The cameras of a firefighting robot stand on a fixed column made of two identical pieces, one turned round to face the other; design that piece. The column rises 462 mm from a foot plate of 190 × 180 mm to the floor plate of the camera head, 280 × 250 mm. Both plates are 4 mm aluminium. Cables come up through a 100 mm hole in the middle of the foot. Four M6 screws with 10.5 mm heads hold the foot down, at 140 × 146 mm, and must be reached from outside once the column is on. The head weighs less than 4 kg, and rough ground can shake it with 200 N sideways. The inside must stay watertight. 120 pieces a year.

A closed box can't come off a press brake in one piece, but half a box can. So each half is one strip of 2 mm aluminium 5052, laser-cut and bent four times by 45 degrees. Two of them meet in two straight seams that are easy to weld tight.

Together they make a column of 180 × 170 mm with 45 mm bevelled corners. The bevels are there for the foot screws: each screw stands 9 mm outside the sloping face, so its head clears by about 4 mm and a key reaches it from above. The foot can then stay barely larger than the column. Inside, the 100 mm cable hole stays free.

The shaking bends the column with about 200 × 0.5 = 100 N m. A thin tube of this size sees only about 2 MPa. The sheet is 2 mm because thinner aluminium is hard to weld without burning through.

CAD program (build123d, mm):

```python
"""Mast half."""

import math
from build123d import *

FOAM_SEATED = 4
DECK_T = 2
RAISED_Z = 738
MAST = (180, 170)
MAST_CORNER = 45
MAST_T = 2
MAST_PLATE = 4
HEAD_Z = 1210


def fold(t, *panels):
    """Sheet t thick, laid on panels whose corners run anticlockwise seen from the sheet. An edge that two panels share is a bend of radius t."""
    panels = [[Vector(p) for p in panel] for panel in panels]
    normals = [sum((a.cross(b) for a, b in zip(p, p[1:] + p[:1])), Vector()).normalized() for p in panels]
    faces = [Face(Wire.make_polygon(p)) for p in panels]
    bends = []
    for i, j in ((i, j) for j in range(len(panels)) for i in range(j)):
        shared = [(a, b) for a, b in zip(panels[i], panels[i][1:] + panels[i][:1]) if a in panels[j] and b in panels[j]]
        for a, b in shared:
            along, angle = (b - a).normalized(), normals[i].get_angle(normals[j])
            inward = {i: normals[i].cross(along), j: along.cross(normals[j])}
            convex = inward[j].dot(normals[i]) < 0
            radius = t if convex else 2 * t
            back, spans = radius * math.tan(math.radians(angle / 2)), []
            for k, way in inward.items():
                faces[k] = faces[k].cut(Face(Wire.make_polygon([a - along * 20 - way, b + along * 20 - way, b + along * 20 + way * back, a - along * 20 + way * back]))).face()
                spans.append(sorted((Vector(v) - a).dot(along) for v in faces[k].vertices() if abs((Vector(v) - a).dot(way) - back) < 1e-4))
            start, end = (a + inward[i] * back + along * s for s in (max(s[0] for s in spans), min(s[-1] for s in spans)))
            strip = Face(Wire.make_polygon([start, end, end + normals[i] * t, start + normals[i] * t]))
            bends.append((strip, Axis(start + normals[i] * (-radius if convex else radius), normals[i].cross(normals[j])), angle))
    for face, normal in zip(faces, normals):
        extrude(face, t, dir=normal)
    for strip, axis, angle in bends:
        revolve(strip, axis, angle)


def half_shell(length, width, corner, height):
    """One half of an upright box with chamfered corners, open toward +x."""
    x, y, c = length / 2 - MAST_T, width / 2 - MAST_T, corner - 1
    line = [(0, y), (c - x, y), (-x, y - c), (-x, c - y), (c - x, -y), (0, -y)]
    fold(MAST_T, *[[(*a, 0), (*b, 0), (*b, height), (*a, height)] for a, b in zip(line, line[1:])])


MAST_Z = RAISED_Z + DECK_T + FOAM_SEATED + MAST_PLATE

with BuildPart() as half:
    half_shell(*MAST, MAST_CORNER, HEAD_Z - MAST_Z)

result = half.part
```
